A fork joins a lamp's arm to its tilting head. The datum is the tilt axis, with the fork pointing up from it.

- The arm's end, a 12 mm steel tube, comes down the fork's centre line and stops 66 mm above the axis. It is joined for good.
- The head measures 59.6 mm over its two friction washers, each 14 mm across, and goes in from below with the washers in place.
- It turns on an 8 mm journal at each side. One side is clamped between washers with 500 N.
- Its body is 55.6 mm wide down to 13 mm below the axis, and reaches up to 47 mm above the axis as it tilts. Lower down it flares to 69 mm.
- Each side of the head has two pins, 3.5 mm across, 11 mm from the axis and 49.9 degrees either side of straight down. They stand from 28.8 to 32.3 mm off the head's middle. The fork must meet them after 30 degrees each way, with 0.3 N m.
- 3,000 a year, painted, indoors.

I make the fork from one strip of 3 mm S355, laser cut and bent in one stroke in a U die, since the legs are long for a press brake. The inside bend radius is 6 mm, twice the plate.

The legs stand 60 mm apart, so the head goes in with 0.4 mm to spare. They are 17 mm wide, which covers the 14 mm washers. The pivot holes are 8.3 mm for the 8 mm journals.

Each leg ends in a half round of 8.5 mm radius, which passes inside the pins. A tab 4 mm wide runs on to 13 mm from the axis and meets a pin after 30 degrees. The pin is then 10.3 mm below the axis, so at 0.3 N m it pushes with 29 N, and the tab's root sees about 8 MPa.

The web's underside is 67 mm up, 20 mm over the head, which leaves room for the cord to bend. The arm's end passes through a 12.2 mm hole in the web and is welded there.

CAD program (OpenSCAD, mm):

```openscad
// Yoke. The origin is on the pivot axis.

$fn = 96;

PLATE = 3;
YOKE_BEND = 6;  // the least inside radius of its steel
WELD_GAP = 0.2;
ARM_D = 12;
YOKE_W = 17;
YOKE_L = 70;
YOKE_GAP = 60;
PIVOT_HOLE = 8.3;
TAB_W = 4;   // on each leg's end; it swings between the head's two pins on that side
TAB_L = 13;  // its length from the axis
TAB_R = 1;   // fillets at the tab's end and root

web = YOKE_L - PLATE;
eps = 0.01;

// A leg of the yoke, with its pivot at the origin.
module leg_outline(length) {
    offset(r = -TAB_R) offset(delta = TAB_R) {
        circle(d = YOKE_W);
        translate([-YOKE_W / 2, 0])
            square([YOKE_W, length]);
        hull() {
            for (side = [-1, 1])
                translate([side * (TAB_W / 2 - TAB_R), TAB_R - TAB_L])
                    circle(r = TAB_R);
            translate([-TAB_W / 2, -TAB_R])
                square([TAB_W, TAB_R]);
        }
    }
}

module leg() {
    rotate([90, 0, 0])
        linear_extrude(2 * YOKE_GAP, center = true)
            difference() {
                leg_outline(YOKE_L + eps);
                circle(d = PIVOT_HOLE);
            }
}

// A block seen along x, with its two top corners rounded.
module bend_outline(width, bottom, top, r) {
    hull() {
        for (side = [-1, 1])
            translate([side * (width / 2 - r), top - r])
                circle(r = r);
        translate([-width / 2, bottom])
            square([width, 1]);
    }
}

module bent_strip() {
    rotate([90, 0, 90])
        linear_extrude(YOKE_W + 2 * eps, center = true)
            difference() {
                bend_outline(YOKE_GAP + 2 * PLATE, -YOKE_W, YOKE_L, YOKE_BEND + PLATE);
                bend_outline(YOKE_GAP, -YOKE_W - eps, web, YOKE_BEND);
            }
}

module arm_hole() {
    translate([0, 0, web - eps])
        cylinder(d = ARM_D + WELD_GAP, h = PLATE + 2 * eps);
}

difference() {
    intersection() {
        bent_strip();
        leg();
    }
    arm_hole();
}
```
